- Plain bearing for a rocking bogie on a tracked mower; one sits at each end of the pivot housing.
- Housing: steel, reamed to 25 mm, with 90 mm between its end faces. Grease is pumped into the middle and needs a chamber there.
- Axle: steel, 19.98 mm.
- Beyond each end of the housing, 3 mm away, is the face of a steel rocker plate that swings with the axle. The bush also has to keep that plate off the housing.
- Motion: 11.4° each way, slow, all day.
- Load: 1.8 kN shared by two bushes, with side thrust in turns.
- Mud and water.
- 1,600 needed a year.

Slow rocking under load in wet grit never builds an oil film, so the bush must tolerate sliding contact on grease. Phosphor bronze does, and it takes the wear instead of the axle.

A length of 20 mm keeps the pressure at 900 / (20 × 20) = 2.2 MPa. Two bushes leave 50 mm of the housing free as a grease chamber.

The outside is 25.06 mm, a press fit in the 25 mm seat. Pressing closes the bore by about as much, so it is turned to 20.1 mm and ends near 20.04, with 0.06 mm of play on the axle.

A flange 32 mm across takes the side thrust. At 2.5 mm thick, it leaves 0.5 mm to the rocker plate. Seat, shoulder and bore are turned in one chucking, so they run true to each other, and lead-ins of 0.5 mm help the pressing.

The model, in CadQuery:

```python
"""Bogie bush."""

import cadquery as cq

LEAD_IN = 0.5
BEARING_BORE = 20
ROCKER_GAP = 3
BOGIE_BUSH_D = 25
BOGIE_BUSH_L = 20
END_PLAY = 0.5
BUSH_PRESS = {16: 0.05, 25: 0.06}  # by the seat's diameter; the bore closes by as much


def turned(profile):
    """A (radius, z) profile, turned about z."""
    return cq.Workplane("XZ").polyline(profile).close().revolve(360, (0, 0, 0), (0, 1, 0))


def sleeve(outside, bore, length, flange=None):
    """A sleeve on z = 0 with lead-ins; a flange (diameter, thickness) lies under z = 0."""
    r, hole, c = outside / 2, bore / 2, LEAD_IN
    if flange:
        foot = [(hole + c, -flange[1]), (flange[0] / 2, -flange[1]), (flange[0] / 2, 0), (r, 0)]
    else:
        foot = [(hole + c, 0), (r - c, 0), (r, c)]
    return turned([*foot, (r, length - c), (r - c, length), (hole + c, length), (hole, length - c), (hole, foot[0][1] + c)])


BOGIE_BUSH = (BOGIE_BUSH_D + BUSH_PRESS[BOGIE_BUSH_D], BEARING_BORE + 0.1, BOGIE_BUSH_L, (32, ROCKER_GAP - END_PLAY))

result = sleeve(*BOGIE_BUSH)
```
